A servo motor's stator is a 76 mm stack of these sheets, and they carry the flux of twelve coils round an eight-pole rotor, 42 mm across, at up to 5,500 rpm and 9.4 Nm. The stack is shrunk into a 72 mm aluminium bore and must still grip at 100 °C; a 3 mm dowel reaches 2 mm into that bore to stop it turning. Each coil is wound on its tooth by a needle, over 0.25 mm liners, between 24.3 and 30.3 mm from the axis, with a free lane of 1.55 mm between neighbours. 456,000 sheets are needed a year.

At 5,500 rpm four pole pairs reverse the flux at 367 Hz, so the iron must be thin, insulated sheet. I use 0.5 mm M400-50A, 152 to a stack. A progressive die makes slots, bore and rim, which this volume easily carries.

The bore is 43 mm, for an air gap of 0.5. Twelve teeth, 6 mm wide, spread to tips that leave a slot mouth of about 2.3 mm: the needle passes, and the rotor still faces mostly iron. The yoke is 4.5 mm deep. A tooth's flux splits two ways there, so each half leaves 3 mm of tooth for 4.5 mm of yoke.

The rim is 72.09 mm. Aluminium grows faster than steel, and about 0.04 mm of that grip remains at 100 °C. The keyway, 3.1 wide and 2.2 deep, lies behind a tooth, where the yoke has iron to spare.

CAD program (CadQuery, mm):

```python
"""Stator lamination."""

import cadquery as cq

KEYWAY = (3.1, 2.2)
SHEET = 0.5
STATOR_D, STATOR_BORE, YOKE_R = 72, 43, 31.5
SHRINK_FIT = 0.09  # 0.04 of it is left at 100 C
TEETH, TOOTH_W, TOOTH_NECK = 12, 6, 23.5
TOOTH_TIP = [(20, 4.2), (22.1, 4.7)]


def stator_teeth():
    """The first tooth lies along x."""
    flank = [*TOOTH_TIP, (TOOTH_NECK, TOOTH_W / 2), (YOKE_R + 1, TOOTH_W / 2)]
    tooth = (
        cq.Workplane("XY")
        .polyline([*flank, *((u, -v) for u, v in reversed(flank))])
        .close()
        .extrude(SHEET)
        .val()
    )
    return (
        cq.Workplane("XY")
        .polarArray(0, 0, 360, TEETH)
        .eachpoint(lambda loc: tooth.moved(loc))
    )


def stator(diameter):
    bore = cq.Workplane("XY").circle(STATOR_BORE / 2).extrude(SHEET)
    return (
        cq.Workplane("XY")
        .circle(diameter / 2)
        .circle(YOKE_R)
        .extrude(SHEET)
        .union(stator_teeth())
        .cut(bore)
    )


# keyway, behind a tooth
keyway = (
    cq.Workplane("XY")
    .center(0, STATOR_D / 2)
    .rect(KEYWAY[0], 2 * KEYWAY[1])
    .extrude(SHEET)
    .edges("|Z")
    .fillet(0.3)
)

result = stator(STATOR_D + SHRINK_FIT).cut(keyway)
```
